This cover closes the wearer's side of the left hip pod and carries the waist support. Datum: hip axis at the drive plate's outer face; x rearward, y up, z outward.

- Rim: meets a ring at z = −16, along arcs of radius 55.4 about y = 6 and 61.4 about y = 88, joined by tangents. The ring's lip enters 2.5 deep, 2.6 inside that line.
- M3 screws at (±32.5, 38) and (±30, 118) pull it on to the plate at z = −5.
- Drive parts reach z = −37.
- Pivot bush on the axis: 14 outside, 7 long, flange against z = −44; up to 193 N fore and aft.
- Two 4 mm pins, radius 16, reach z = −41 and must stop 30° either side of vertical.
- Tube fitting, ahead of x = −39 at y = 0; its end leans 2° rearward, so that the socket holder comes to x = −37.2 at y = 51.5. The fitting's axis leans 44° forward and passes 38 in front of the hip axis. It reaches 22 hipward and z = −35; its socket holder 47 and z = −31.

Sweat and dust. 200 a year.

The case has to be a cover, a bearing seat and a stop at once. Moulding gives all three in one shot, and glass-filled nylon suits the bush and the stop pins. The bush's mean pressure is only 193 / (14 × 7) = 2 MPa.

Walls are 2.5 mm, and the sides lean 9° for the mould. The edge toward the wearer is rounded to 8 mm. Four wells run from the face to the drive plate, so short M3 screws clamp 2.5 mm of plastic straight against metal. They have 1° of draft. Fully round, the well at (−32.5, 38) would clear the socket holder by only 0.02 mm: at z = −31 its radius is 5.15, and the holder's end lies 5.17 from its centre. So that side of the well has a drafted flat from its tip to z = −31.5, 4.6 from the centre at the deep end. That gives 0.5 mm of room and leaves about 1 mm of wall.

The stop pins run in two blind arcs, 4.6 wide and 3.5 deep, each backed by 1.5 mm, so dirt can't enter the pod there. A boss brings the bush's seat to its full 7 mm.

The opening for fitting and holder is stepped to their two depths. Its ends lean 4°, so that the mould's halves can shut on each other there without a slide. The fitting and holder are straight, though, so at the rim this leaves slots of 1.3 mm above the holder and 1.7 mm at the fitting's lower end, which would let sweat and dust into the pod. A bead of neutral-cure silicone shuts the opening all round, laid once the case is screwed on and cut when it comes off. The ring's opening leans the same way, so the bead runs on along it to the drive plate.

CAD program (CadQuery, mm):

```python
"""Left inner case."""

from math import cos, degrees, radians, sin, sqrt, tan
import cadquery as cq

SIDES = (-1, 1)
TRUNK_LEAN = 40
POD_LEAN = 4
WAIST_SWING = 30
CLEAR = {2.5: 2.9, 3: 3.4, 4: 4.5, 5: 5.5}
WALL = 2.5
LEAD_IN = 0.3
BOSS_DRAFT = 0.6
POD_LOW, POD_HIGH = (6, 56), (88, 62)  # height and radius of the two arcs of the outline
PLATE = 5
RABBET = 1
MIDDLE_END = -16
MIDDLE_DRAFT = 3
INNER_FACE, INNER_DRAFT, INNER_EDGE = -44, 9, 8
CASE_SCREWS = [(x * s, y) for x, y in ((32.5, 38), (30, 118)) for s in SIDES]
TOWER_BORE, TOWER_WALL, TOWER_DRAFT = 6.4, 1.5, 1
TOWER_FLAT, TOWER_FLAT_END = 4.6, -31.5  # on the well beside the socket's holder: distance from its centre at the deep end, and that end's height
NOTCH_DRAFT = 4  # of the fitting's notch, along whose ends the mould's halves shut on each other; silicone fills the slots that this leaves
PIVOT_BUSH_D = 14
PIVOT_BUSH = 7
STOP_PIN_D, STOP_PIN_R, STOP_SLOT, STOP_DEPTH = 4, 16, 4.6, 3.5
TUBE_FRONT = -38
BLOCK = 30
FITTING_EAR = 22
FITTING_REACH = 64
FITTING_EDGE = -39
FOOT = 7
HOLDER_SIDES = (22.3, 47)
HOLDER_DEPTH = 26
MIDDLE_INSET = (RABBET - PLATE - MIDDLE_END) * tan(radians(MIDDLE_DRAFT))
TUBE_IN_POD = TRUNK_LEAN + POD_LEAN


def pegs(places, d, start, end, draft=0):
    """Round pegs from one height to another, d across at the start and growing by the draft: bosses, or holes to subtract."""
    far = d / 2 + abs(end - start) * tan(radians(draft))
    peg = (
        cq.Workplane("XZ")
        .polyline([(0, start), (d / 2, start), (far, end), (0, end)])
        .close()
        .revolve(360, (0, 0, 0), (0, 1, 0))
        .val()
    )
    return cq.Workplane("XY").pushPoints(places).eachpoint(lambda loc: peg.moved(loc))


def egg(z, low, high, inset=0):
    """Two arcs (height, radius) joined by their tangents."""
    (y0, r0), (y1, r1) = (low[0], low[1] - inset), (high[0], high[1] - inset)
    lean = (r1 - r0) / (y1 - y0)
    a, b = (r0 * sqrt(1 - lean**2), y0 - r0 * lean), (r1 * sqrt(1 - lean**2), y1 - r1 * lean)
    return (
        cq.Workplane("XY", origin=(0, 0, z))
        .moveTo(*a)
        .lineTo(*b)
        .threePointArc((0, y1 + r1), (-b[0], b[1]))
        .lineTo(-a[0], a[1])
        .threePointArc((0, y0 - r0), a)
        .close()
    )


def inner_form(wall=0):
    return (
        egg(MIDDLE_END, POD_LOW, POD_HIGH, MIDDLE_INSET + wall)
        .extrude(INNER_FACE + wall - MIDDLE_END, taper=INNER_DRAFT)
        .faces("<Z")
        .edges()
        .fillet(INNER_EDGE - wall)
    )


def fitting_notch(reach, depth):
    """The room in the middle and inner cases for one part of the fitting, or for the socket's holder."""
    gap, edge = LEAD_IN + (RABBET + depth) * tan(radians(NOTCH_DRAFT)), FITTING_EDGE + 1.5
    apex = (TUBE_FRONT + reach + gap - edge * cos(radians(TUBE_IN_POD))) / sin(radians(TUBE_IN_POD))
    return (
        cq.Workplane("XY", origin=(0, 0, RABBET - PLATE))
        .polyline([(edge, -50), (edge, apex), (-75, apex + (edge + 75) / tan(radians(TUBE_IN_POD))), (-75, -50)])
        .close()
        .extrude(-depth - LEAD_IN - RABBET, taper=NOTCH_DRAFT)
    )


def case_towers(wall):
    """The wells that the case screws sit in, grown by a wall."""
    return pegs(CASE_SCREWS, TOWER_BORE + 2 * wall, -PLATE - WALL * (1 - wall / TOWER_WALL), INNER_FACE, TOWER_DRAFT)


def holder_flat():
    """What is cut off the well beside the socket's holder; the flat leans with the well's own draft."""
    x, y = CASE_SCREWS[0]
    deep, far = x - TOWER_FLAT, x - TOWER_BORE
    return (
        cq.Workplane("XZ", origin=(0, y, 0))
        .polyline([(deep, TOWER_FLAT_END), (deep - TOWER_FLAT_END * tan(radians(TOWER_DRAFT)), 0), (far, 0), (far, TOWER_FLAT_END)])
        .close()
        .extrude(TOWER_BORE, both=True)
    )


def stop_pockets(wall):
    """Two blind arcs for the waist pivot's stop pins, grown by a wall."""
    swing = WAIST_SWING - degrees((STOP_SLOT - STOP_PIN_D) / 2 / STOP_PIN_R)
    wide, top = STOP_SLOT / 2 + wall, INNER_FACE + STOP_DEPTH + wall
    narrow = wide - (STOP_DEPTH + wall) * tan(radians(BOSS_DRAFT))
    arc = (
        cq.Workplane("XZ")
        .polyline([
            (STOP_PIN_R - wide, INNER_FACE),
            (STOP_PIN_R + wide, INNER_FACE),
            (STOP_PIN_R + narrow, top),
            (STOP_PIN_R - narrow, top),
        ])
        .close()
        .revolve(2 * swing, (0, 0, 0), (0, 1, 0))
    )
    # half a cone rounds each end
    end = (
        cq.Workplane("XZ")
        .polyline([
            (STOP_PIN_R, INNER_FACE),
            (STOP_PIN_R - wide, INNER_FACE),
            (STOP_PIN_R - narrow, top),
            (STOP_PIN_R, top),
        ])
        .close()
        .revolve(180, (STOP_PIN_R, 0, 0), (STOP_PIN_R, 1, 0))
    )
    return (
        arc.union(end)
        .union(end.mirror("XZ").rotate((0, 0, 0), (0, 0, 1), 2 * swing))
        .rotate((0, 0, 0), (0, 0, 1), 90 - swing)
        .mirror("XZ", union=True)
    )


floor = INNER_FACE + WALL
case = (
    inner_form()
    .cut(inner_form(WALL))
    .union(case_towers(TOWER_WALL))
    .union(stop_pockets(TOWER_WALL))
    .union(pegs([(0, 0)], PIVOT_BUSH_D + 5, INNER_FACE + PIVOT_BUSH, floor, 1))
    .cut(case_towers(0))
    .cut(pegs(CASE_SCREWS, CLEAR[3], -PLATE - WALL, -PLATE))
    .cut(pegs([(0, 0)], PIVOT_BUSH_D, INNER_FACE, INNER_FACE + PIVOT_BUSH))
    .cut(stop_pockets(0))
)
for reach, depth in [(FITTING_EAR, BLOCK), (FITTING_REACH, FOOT), (HOLDER_SIDES[1], HOLDER_DEPTH)]:
    case = case.cut(fitting_notch(reach, depth))
case = case.cut(holder_flat())  # only the left fitting carries a socket's holder

result = case
```
